A solenoid trips each pole of a circuit breaker on a short circuit, at 315 to 630 A through three turns. It needs a magnetic path round the outside of its coil, which also carries the solenoid. Depths are from the front face of the copper contact it stands on, in mm.

- Contact: a flat 22 wide and 2.8 long under the coil's lower end.
- Solenoid axis: upright, at depth 7.35.
- Coil: 14.7 outside, 13.7 long.
- Fixed core at the lower end: a 6.6 seat above an 8 flange, pressed in.
- Bobbin: an 8 mm tube, 16.2 from its lower end to a flange that rests on the path's upper end.
- The supply strap, joined to the coil's other end, passes behind the upper end with its face at depth 0. Keep 1.5 clear of it.
- Room: to depth 16.9 in front; 5.6 to one side of the axis, 9 to the other.
- −30 to 70 °C, plus the coil's heat.
- 300,000 a year.

Mild steel strip, 1.5 mm thick, is blanked, pierced and bent to a U that closes the magnetic path from core to plunger. DC01 is soft both magnetically and for the press, and takes the 0.75 mm inside bends.

The legs stand 14.7 mm apart, so the 13.7 mm coil fits between them, and 14.7 + 1.5 mm matches the bobbin's 16.2 mm. The web passes 0.5 mm in front of the coil.

The lower leg is 16.7 mm long and is brazed by its end to the contact; silver plating follows. The upper leg stops 1.55 mm short of the supply strap. If it touched, current would pass through the yoke and bypass the coil, and the breaker would lose its instant trip. Its free corners are rounded to 4 mm.

A 6.52 mm hole in the lower leg grips the core's 6.6 mm seat. The upper hole is 8.1 mm for the bobbin. A width of 10.6 mm leaves 1.25 mm of iron on each side of it and 0.3 mm to the nearer wall.

The part in OpenSCAD (millimetres):

```openscad
// Yoke. y runs up the solenoid, z toward the front; the contact's front face, depth 0, is at z = 34.

$fn = 96;

STRAP_T = 2;
STRAP_Z = 33;
STRAP_FACE = STRAP_Z + STRAP_T / 2;
COIL_R = 5.75;
COIL_WIRE = 3.2;
COIL_Z = STRAP_FACE + COIL_WIRE / 2 + COIL_R;
YOKE_Y = [13.3, 31];
YOKE_T = 1.5;
YOKE_W = 10.6;
YOKE_TOP = 50.7;
BOBBIN_D = 8;
CORE_SEAT = 6.6;
YOKE_HOLES = [CORE_SEAT - 0.08, BOBBIN_D + 0.1];
YOKE_LEGS = [YOKE_Y[0] + YOKE_T / 2, YOKE_Y[1] - YOKE_T / 2];
YOKE_ENDS = [STRAP_FACE, COIL_Z - 5.8];
YOKE_BEND = YOKE_T / 2;  // inside radius
YOKE_CORNER = 4;
eps = 0.01;

function span(size, middle = 0) = [middle - size / 2, middle + size / 2];

// A round along y.
module upright(x, z, d, y) {
    translate([x, (y[0] + y[1]) / 2, z])
        rotate([90, 0, 0])
            cylinder(d = d, h = abs(y[1] - y[0]), center = true);
}

// Rounded block from the ground up to top, between two values of y.
module arch(y, top, r) {
    offset(r = r) offset(delta = -r)
        translate([y[0], 0]) square([y[1] - y[0], top]);
}

// Side view of the bent strip, y across and z up.
module section() {
    middle = (YOKE_Y[0] + YOKE_Y[1]) / 2;
    difference() {
        arch(YOKE_Y, YOKE_TOP, YOKE_BEND + YOKE_T);
        arch([YOKE_Y[0] + YOKE_T, YOKE_Y[1] - YOKE_T], YOKE_TOP - YOKE_T, YOKE_BEND);
        // each leg has its own length
        translate([YOKE_Y[0] - 1, -1])
            square([middle - YOKE_Y[0] + 1 + eps, YOKE_ENDS[0] + 1]);
        translate([middle, -1])
            square([YOKE_Y[1] - middle + 1, YOKE_ENDS[1] + 1]);
    }
}

// What rounding takes off one lower corner of the far leg.
module corner() {
    translate([0, YOKE_LEGS[1], 0])
        rotate([90, 0, 0])
            linear_extrude(2 * YOKE_T, center = true)
                translate([YOKE_W / 2 - YOKE_CORNER, YOKE_ENDS[1] + YOKE_CORNER])
                    difference() {
                        translate([0, -YOKE_CORNER - eps])
                            square(YOKE_CORNER + eps);
                        circle(YOKE_CORNER);
                    }
}

module yoke() {
    difference() {
        rotate([90, 0, 90])
            linear_extrude(YOKE_W, center = true)
                section();
        corner();
        mirror([1, 0, 0]) corner();
        for (i = [0, 1])
            upright(0, COIL_Z, YOKE_HOLES[i], span(4, YOKE_Y[i]));
    }
}

yoke();
```
